Design the tub of a removable drone battery; 50,000 a year. A separate 1 mm lid closes it for good.

Datum: the aircraft's plug face at the front, the bay's floor, the centre plane. The bay is 27.1 mm wide, but 24.4 at its floor, and open at the tail. The lid's underside is 13.2 mm up. A hook 1.1 mm high and 13 mm wide rises from the floor 53.85 mm back and must hold the pack.

Contents:
- two pouch cells, 24 x 40 x 5.5 mm, stacked, from 5.4 mm back;
- a power socket 9 mm wide, 5.2 high and 4 deep at the front, centred 10.6 mm up, its 7 mm nose showing;
- an upright charger board, 22.8 x 12 x 0.8 mm, 48.2 mm back. Its micro-USB socket, 8 x 3 mm, ends 54 mm back, 10 mm up. A lamp must show at the same height, 6.8 mm to the right of the socket's middle as seen from the tail;
- four insulated copper strips, 2 x 0.2 mm, which run flat under the lid to the charger board, 6.2 and 9.2 mm to either side of the centre plane, the inner two from the power socket.

A hand pushes the pack in with 50 N; a knock pulls 10 N on the hook. Lithium cells: think of fire.

Lithium cells call for a flame-retardant grade, so the tub is moulded in PC-ABS V0, with 1 mm walls and everything open toward the lid.

It is 26.8 mm wide and 54 mm long. The lower edges are chamfered to follow the bay and to find its mouth. That would leave the hook nothing square to hold, so a heel 11 mm wide fills the chamfer at the tail, 0.15 mm ahead of the hook. A 10 N pull puts under 1 MPa on it.

Pushing the pack home drives the socket backward, toward the cells. A cross wall about 1 mm thick stops it, tied to the floor and to two side walls; its strength at 50 N is to be tested. A second cross wall shields the cells' rear end from the charger board. Its ends are 1 mm lower, to let the copper strips pass. So are the first wall's: they reach 5.65 mm from the centre plane, while the inner strips begin at 5.2 mm. At full height, the lid's weld would pinch these strips and could short the cells. Both walls are therefore lower from 5 mm outward, and their weld ridges end at 4.9 mm.

That board drops into slots at both edges. Two ribs back it behind the micro-USB socket, since every charging lead pushes there. Front ribs along the slots, like the rear ones, would stand too close to the second cross wall: the gap would be 0.2 to 0.4 mm wide and 8.5 mm deep, and the tool's steel in it would soon break. So each slot's front rib is 0.95 mm wide and runs from that wall to the board, 10.7 mm from the centre plane. Notches open from the rim for the power socket, the micro-USB socket and the lamp, so the tool needs no slides.

The model, in CadQuery:

```python
"""Battery case. The aircraft's plug face is at y = -18.4 and the bay's floor at z = 19.6; +y points to the tail."""

import math
import cadquery as cq

WALL, DRAFT, PLAY = 1.2, 1, 0.2
BELLY_Z = 18.4
FLOOR_Z = BELLY_Z + WALL
HOOK_Y = 35.45
PACK_X, PACK_Y, PACK_Z, PACK_WALL = 13.4, (-18.4, 35.6), (FLOOR_Z + 0.05, 33.8), 1
CELL, CELL_Y, CELL_WALL = (24, 40, 5.5), 7, 0.95
PLUG_W = 9
PLUG_Z = 30.2
SOCKET_DEPTH = 4
NOTCH_W = 7.2
HEEL_W = 11
USB_W = 8
USB_H = 3
USB_AT = 9
USB_PLAY = 0.35
CHARGE_LAMP_X, CHARGE_LAMP_W, BACKING_X = -6.8, 1.4, 4.2  # the lamp's window; two ribs back the board behind the USB socket
CHARGER_Y, CHARGER_OUTLINE = 29.8, [(11.4, 0, 1), (11.4, 12, 1)]
BOARD_THICK = 0.8


def both_sides(half):
    return half + [(-x, y, *rest) for x, y, *rest in half[::-1]]


def pair(body):
    return body.mirror("YZ", union=True)


def grown(corners, by):
    """An anticlockwise outline, moved outward."""
    out = []
    for before, (x, y, r), after in zip(corners[-1:] + corners, corners, corners[1:] + corners):
        a = cq.Vector(x - before[0], y - before[1]).normalized()
        b = cq.Vector(after[0] - x, after[1] - y).normalized()
        step = (a + b) * (by / (1 + a.dot(b)))
        out.append((x + step.y, y - step.x, max(r + math.copysign(1, a.cross(b).z) * by, 0.3)))
    return out


def ring(corners, height):
    """A closed outline with rounded corners, at a height."""
    arcs = []
    for before, (x, y, r), after in zip(corners[-1:] + corners, corners, corners[1:] + corners):
        corner = cq.Vector(x, y, height)
        a = cq.Vector(before[0] - x, before[1] - y).normalized()
        b = cq.Vector(after[0] - x, after[1] - y).normalized()
        half = math.acos(a.dot(b)) / 2
        arcs.append((corner + a * (r / math.tan(half)),
                     corner + (a + b).normalized() * (r / math.sin(half) - r),
                     corner + b * (r / math.tan(half))))
    edges = []
    for arc, following in zip(arcs, arcs[1:] + arcs):
        edges += [cq.Edge.makeThreePointArc(*arc), cq.Edge.makeLine(arc[2], following[0])]
    return cq.Wire.assembleEdges(edges)


def slab(x0, x1, y0, y1, z0, z1, taper=DRAFT):
    """A rib or pocket, to size at z0, that narrows toward z1."""
    lean = abs(z1 - z0) * math.tan(math.radians(taper))
    return (
        cq.Workplane("XY", origin=((x0 + x1) / 2, (y0 + y1) / 2, z0))
        .rect(x1 - x0, y1 - y0)
        .workplane(offset=z1 - z0)
        .rect(x1 - x0 - 2 * lean, y1 - y0 - 2 * lean)
        .loft(ruled=True)
    )


LID_Z = PACK_Z[1] - PACK_WALL
PACK_PLAN = both_sides([(9.4, PACK_Y[0], 1.5), (PACK_X, PACK_Y[0] + 4.6, 2), (PACK_X, PACK_Y[1], 1.5)])
PACK_FLOOR = PACK_Z[0] + PACK_WALL
USB_Z, CELL_FRONT, CELL_REAR = PACK_FLOOR + USB_AT, CELL_Y - CELL[1] / 2, CELL_Y + CELL[1] / 2


def tub(wall=0):
    """The case's body, chamfered below; with a wall, the room inside it."""
    levels = [(-1.5 - wall * 0.3, PACK_Z[0] + wall), (-0.16 - wall, PACK_Z[0] + 1.5 + wall * 0.4), (-wall, LID_Z)]
    return cq.Workplane(obj=cq.Solid.makeLoft([ring(grown(PACK_PLAN, by), z) for by, z in levels], True))


BOX_X = PLUG_W / 2 + PLAY + CELL_WALL  # walls close round the socket and take its push
FRONT_SHIELD, REAR_SHIELD = (PACK_Y[0] + SOCKET_DEPTH + 0.1, CELL_FRONT - 0.25), (CELL_REAR + 0.25, CELL_REAR + 0.25 + CELL_WALL)


def tub_notches():
    """For the socket, the micro-USB socket and the charge lamp."""
    usb, lamp = USB_W / 2 + USB_PLAY, CHARGE_LAMP_W / 2
    return [slab(-NOTCH_W / 2, NOTCH_W / 2, PACK_Y[0] - 1, PACK_Y[0] + 2, PLUG_Z - 2.55, LID_Z, -1),
            slab(-usb, usb, PACK_Y[1] - 2, PACK_Y[1] + 1, USB_Z - USB_H / 2 - USB_PLAY, LID_Z, -1),
            slab(CHARGE_LAMP_X - lamp, CHARGE_LAMP_X + lamp, PACK_Y[1] - 2, PACK_Y[1] + 1, USB_Z - lamp, LID_Z, -1)]


def tub_room():
    room = tub(PACK_WALL)
    for notch in tub_notches():
        room = room.union(notch)
    strip_room = pair(slab(BACKING_X + 0.8, PACK_X + 1, FRONT_SHIELD[0] - 1, CHARGER_Y, LID_Z - 1, LID_Z + 1, -1))  # the strips pass over the ends of both shields
    room = room.cut(slab(-BOX_X, BOX_X, *FRONT_SHIELD, LID_Z, PACK_Z[0], -0.55).cut(strip_room))  # walls shield both ends of the cells
    room = room.cut(pair(slab(BOX_X - CELL_WALL, BOX_X, PACK_Y[0], FRONT_SHIELD[0] + 0.5, LID_Z - 1.6, PACK_Z[0], -0.55)))
    shield = slab(-PACK_X, PACK_X, *REAR_SHIELD, LID_Z, PACK_Z[0], -0.6)
    room = room.cut(shield.cut(strip_room))
    room = room.cut(pair(slab(BACKING_X - CELL_WALL / 2, BACKING_X + CELL_WALL / 2, REAR_SHIELD[1] - 0.5, CHARGER_Y - 0.11, LID_Z - 0.5, PACK_Z[0], -0.5)))
    x, y = CHARGER_OUTLINE[0][0] - 0.7, CHARGER_Y + BOARD_THICK + 0.15  # slots for the charger board; their front ribs run from the shield, to leave no thin gap
    room = room.cut(pair(slab(x - CELL_WALL / 2, x + CELL_WALL / 2, REAR_SHIELD[1] - 0.5, CHARGER_Y - 0.25, USB_Z - 0.5, PACK_Z[0], -0.6)))
    return room.cut(pair(slab(x, PACK_X, y, y + CELL_WALL, USB_Z - 0.5, PACK_Z[0], -0.6)))


# the heel that the catch hooks
heel = (
    cq.Workplane("XY", origin=(0, HOOK_Y - 2, PACK_Z[0]))
    .box(HEEL_W, 2 - 0.15, 1.5, centered=(True, False, False))
)

# as it is under the welded lid
result = tub().union(heel).cut(tub_room())
```
